At the tip of each of a robot's four climbing arms, a track idler turns on a fixed pin; that makes 80 pins a year, out in water and grit. The datum is the inboard face of the arm. The idler runs on two 15 × 32 × 9 bearings with an 18 mm spacer between them, and the outer bearing ends 6 mm short of the arm. The pin has to clamp the inner rings with a washer at its free end.

At the arm it fits a 14 mm hole in a 6 mm thick slider, which is let in flush with the arm's inboard face and moves to tension the track. An M8 screw from outside pulls pin and slider against the arm. The middle of the track is 27.5 mm from the arm. At worst both its strands pull, 1,400 N together, while the ground pushes across them with 715 N.

Water rules out plain steel, and the pin is a simple bar part, so it is turned from 303 stainless, which cuts easily.

The bearings and spacer add up to 36 mm. The 15 mm journal is 35.7 long, so the washer on the M6 end screw meets the inner ring first and clamps the stack. A 20 mm collar, 6 mm thick, fills the space to the arm and gives the joint a broad face.

Beyond it, a 13.95 mm spigot enters the slider. It is 5.3 mm long in a 6 mm plate, so the M8 screw squeezes the slider, not the pin's end, against the arm.

The two loads combine to 1,570 N. At the arm's face the lever is 27.5 mm, which gives 43 N m. Even with no help from the clamped collar, the spigot less its 8 mm thread has 238 mm³, so the stress is about 180 MPa. Annealed 303 yields at about 240 MPa, so the spigot holds with a factor of 1.3.

CAD program (CadQuery, mm):

```python
"""Tip pin. Its free end is z = 0; the arm's inboard face is z = 41.7."""

import cadquery as cq

EDGE = 0.5  # lead-in chamfer
TIP_PIN, PIN_TAPS = [(15, 35.7), (20, 41.7), (13.95, 47)], {6: 12, 8: 16}

pin, start = cq.Workplane("XY"), 0
for d, end in TIP_PIN:
    pin = pin.union(cq.Workplane("XY", origin=(0, 0, start)).circle(d / 2).extrude(end - start))
    start = end

# lead-in chamfers on both ends and on the collar
pin = pin.faces("<Z or >Z").edges().chamfer(EDGE)
pin = pin.edges(cq.selectors.RadiusNthSelector(-1)).chamfer(EDGE)

pin = pin.faces("<Z").workplane(origin=(0, 0, 0)).hole(6, PIN_TAPS[6])
pin = pin.faces(">Z").workplane(origin=(0, 0, 0)).hole(8, PIN_TAPS[8])

result = pin
```
